This is the gas-tight lining of a pump head for solvent and HCl vapour, formed on an aluminium core 92 mm across that has passages for two valves and 28 tapered holes, 4 mm wide at the back. Heights count from the diaphragm's seat in the crankcase: the lining pinches the 2 mm diaphragm to 1.7 mm outside 85 mm, the core lies between 3.7 and 15.2 mm, and a domed disc 57 mm across rises to 11.45 mm at each stroke, rocking 2.7°, with as little gas as possible left above it. At 18 mm a port block closes the back, located by two 4 mm pegs 12 and 9 mm from centre, over an inlet and an outlet flap valve, 22 × 1 mm, 18 mm either side of centre, each in an O-ring of 2 mm cord; expect 1 bar, 60 °C and 3,000 pieces a year.

Dead volume limits the vacuum, so the roof copies the rising disc with 0.3 mm clearance. Another 0.1 mm over the diaphragm's effective 33.2 cm² would add 0.33 cm³. At the disc's side I leave 0.5 mm because it rocks.

ETFE resists the vapours and, unlike PTFE, can be injection moulded over the core. The skin is 2 mm thick at the clamped rim and 1.3 mm at the crown. Vacuum pulls it into the chamber, so it fills the core's 28 holes with plugs that are wider at the back and can't be drawn through. How far it still lifts at 60 °C is to be tested.

A raised pad on the back holds both valves. Pockets 0.8 mm deep pinch the 1 mm valves, and grooves 1.5 mm deep squeeze the O-rings by 25%. The outlet has a 6 mm seat hole. The inlet has a recess 2 mm deep that limits its flap's lift, with two 4 mm passages. Two unevenly spaced peg holes allow the port block one way round.

The part in CadQuery (millimetres):

```python
"""Head cover."""

from math import atan2, copysign, cos, radians, sin, tan
import cadquery as cq

DRAFT = 1
THROW = 4
DIAPHRAGM_T = 2
PINCH = 1.7
HEAD_D, STEP_D, STEP_Z, LINER_T, BACK_Z, VALVE_Z = 92, 85, 8, 2, 15.2, 18
CHAMBER_R, CLAMP_R, FLARE_W, FLARE, ROLL_R = 39.5, 25.5, 3, 18, 16  # the clamping face curves away, and the diaphragm rolls on it
DISC_R, FLARE_H = CLAMP_R + FLARE_W, FLARE_W * tan(radians(FLARE))
DISC_RIM = 2
DOME_R = 25.5
DISC_EDGE = 4.4
DISC_H = 5.6
TOP_GAP, SIDE_GAP, ROCK_GAP = 0.3, 0.5, 0.1  # the last is for the edge of the disc, which rises as the rod rocks
LIFTED = (PINCH + DIAPHRAGM_T) / 2 + THROW + TOP_GAP
VALVE_D = 22
VALVE_POCKET = 0.8
SLIT_D = 16
LIFT = 2
SEAT_HOLE = 6
PASS_HOLE = 4
PASS_PITCH = 11
GLAND_DEPTH = 1.5
GLAND_D = 27.2
PORT_X = 18
INSERT_W = 32
PEGS = [(0, 12), (0, -9)]  # the insert fits its head cover one way round only


def round_corners(section, outline):
    for r, z, radius in (corner for corner in outline if len(corner) == 3):
        nearest = cq.selectors.NearestToPointSelector((r, z, 0))
        section = section.reset().vertices(nearest).fillet(radius)
    return section.reset()


def turned(*outline):
    """A solid of revolution about z from (radius, height) corners."""
    return cq.Workplane("XZ").polyline(outline).close().revolve(360, (0, 0), (0, 1))


def domed(height, *outline):
    """The same, closed by a spherical dome from the last corner to the axis; a third number rounds the corner."""
    points = [(0, height), *[corner[:2] for corner in outline]]
    r, z = points[-1]
    drop = height - z
    radius, half = (r**2 + drop**2) / (2 * drop), atan2(drop, r)
    middle = (radius * sin(half), height - radius * (1 - cos(half)))
    section = cq.Sketch()
    for start, end in zip(points, points[1:]):
        section = section.segment(start, end)
    section = section.arc(points[-1], middle, points[0]).assemble()
    section = round_corners(section, outline)
    return cq.Workplane("XZ").placeSketch(section).revolve(360, (0, 0), (0, 1))


def tapered(d, start, end, draft=DRAFT):
    """A drafted round of diameter d at height start, narrowing toward end."""
    return turned((0, start), (d / 2, start), (d / 2 - abs(end - start) * tan(radians(draft)), end), (0, end))


def ring(bore, outside, height):
    return turned((bore / 2, 0), (outside / 2, 0), (outside / 2, height), (bore / 2, height))


def core_hollow():
    face, lifted = PINCH + LINER_T, LIFTED + 1.3
    return domed(lifted + DISC_H, (0, face), (CHAMBER_R + 0.5, face), (DISC_R + 2.2, face + 2.6), (DISC_R + 1.7, lifted + DISC_RIM - 0.6), (DOME_R + 0.7, lifted + DISC_EDGE))


def make_head_core():  # backs the whole chamber against vacuum and the force of the valve seals
    rim, step, face = HEAD_D / 2, STEP_D / 2, PINCH + LINER_T
    rivets = [
        cq.Workplane().rarray(12, 14, 2, 2),
        cq.Workplane().rarray(14, 42, 2, 2),
        cq.Workplane().polarArray(36, 9, 360, 20),
    ]
    core = turned((0, face), (rim, face), (rim, face + 2.8), (rim - 0.15, STEP_Z), (step, STEP_Z), (step - 0.3, BACK_Z), (0, BACK_Z))
    core = core.cut(core_hollow())
    for d, x in ((SLIT_D + 3, -PORT_X), (SEAT_HOLE + 4.5, PORT_X)):  # lined passages
        core = core.cut(tapered(d, BACK_Z, face, 4).translate((x, 0, 0)))
    rivet = tapered(4, BACK_Z, face, 4).val()
    for places in rivets:  # anchors of the liner
        core = core.cut(places.eachpoint(lambda place: rivet.moved(place)))
    return core


def valve_holes(x, face, end):
    """The seat hole of the valve at -x, and the lift recess and two passages of the one at x."""
    holes = tapered(SLIT_D, face, face + copysign(LIFT, end - face), 3).translate((x, 0, 0))
    for y in (-PASS_PITCH / 2, PASS_PITCH / 2):
        holes = holes.union(tapered(PASS_HOLE, face, end).translate((x, y, 0)))
    return holes.union(tapered(SEAT_HOLE, face, end).translate((-x, 0, 0)))


def chamber():
    """Follows the diaphragm and clamping disc at top dead centre."""
    rim, side = HEAD_D / 2, DISC_R + SIDE_GAP
    return domed(LIFTED + DISC_H, (0, 0), (rim, 0), (rim, PINCH), (CHAMBER_R + TOP_GAP, PINCH, ROLL_R), (side + 0.05, LIFTED - FLARE_H, 0.6),
                 (side, LIFTED + DISC_RIM - TOP_GAP + ROCK_GAP), (DOME_R, LIFTED + DISC_EDGE + ROCK_GAP))


rim, back, floor = HEAD_D / 2, PINCH + LINER_T, VALVE_Z - VALVE_POCKET
insert_seat = (
    cq.Workplane("XY", origin=(0, 0, BACK_Z))
    .slot2D(2 * PORT_X + INSERT_W, INSERT_W)
    .extrude(VALVE_Z - BACK_Z, taper=3)
)
head = (
    turned((0, PINCH), (rim, PINCH), (rim - 0.05, back), (CHAMBER_R + 1.5, back), (CHAMBER_R + 1.5, BACK_Z), (0, BACK_Z))
    .union(insert_seat)
    .cut(make_head_core())
    .cut(chamber())
)
for x in (-PORT_X, PORT_X):
    head = head.cut(tapered(GLAND_D, VALVE_Z, floor, 0).translate((x, 0, 0)))
    head = head.cut(ring(VALVE_D, GLAND_D, GLAND_DEPTH).translate((x, 0, VALVE_Z - GLAND_DEPTH)))
head = head.cut(valve_holes(-PORT_X, floor, STEP_Z))
for x, y in PEGS:
    head = head.cut(tapered(4.3, VALVE_Z, VALVE_Z - 1.6).translate((x, y, 0)))

result = head
```
